A clear dome covers the camera of a survey boat, and this seal keeps rain and splashes out from under its flange.

- Below: a flat plastic ring, 252 mm bore, 320 mm outside.
- Above: the dome's flange, flat from about 297 to 320 mm across and 1.6 mm thick. It is acrylic, so it must not be strained.
- Twelve rigid spacers, 4.5 mm across, pass through at 30° steps on a 308 mm circle, the first at 15°. They fix the gap between ring and flange at 2 mm.
- Midway between spacers the flange may lift by 0.3 mm.
- Sun, rain, short immersion. The dome is opened for service.

Quantity: ten a year.

The gap is fixed at 2 mm and the flange is weak, so the seal must be soft and thicker than the gap. Closed-cell EPDM sponge 3 mm thick is squeezed by a third at the spacers. Where the flange lifts by 0.3 mm it still has 0.7 mm, or 23%.

It is cut by laser from sheet as one ring, without a joint that could leak. The outside is 320 mm, flush with its neighbours, and the bore is 292 mm, so the sponge supports the whole flat of the flange.

The holes are 4.7 mm, 0.2 mm over the spacers. Inside them an unbroken band of 5.6 mm remains, about 3 mm of it under the flat of the flange. That band is the real seal, since water may follow the screws down.

The part in CadQuery (millimetres):

```python
"""Dome gasket."""

import cadquery as cq

SEAT_R = 160
DOME_R = 146
DOME_SCREW_R = 154
DOME_SCREWS = 12
SPONGE_T = 3
FLANGE_SPACER = (4.5, 3.6)  # passes through the dome's flange and takes the screw's pull, so the acrylic bears only the sponge

bore_r = DOME_R
thickness = SPONGE_T
holes = FLANGE_SPACER[0] + 0.2

result = (
    cq.Workplane("XY")
    .circle(SEAT_R)
    .circle(bore_r)
    .extrude(thickness)
    .cut(
        cq.Workplane("XY")
        .polarArray(DOME_SCREW_R, 15, 360, DOME_SCREWS)
        .circle(holes / 2)
        .extrude(thickness)
    )
)
```
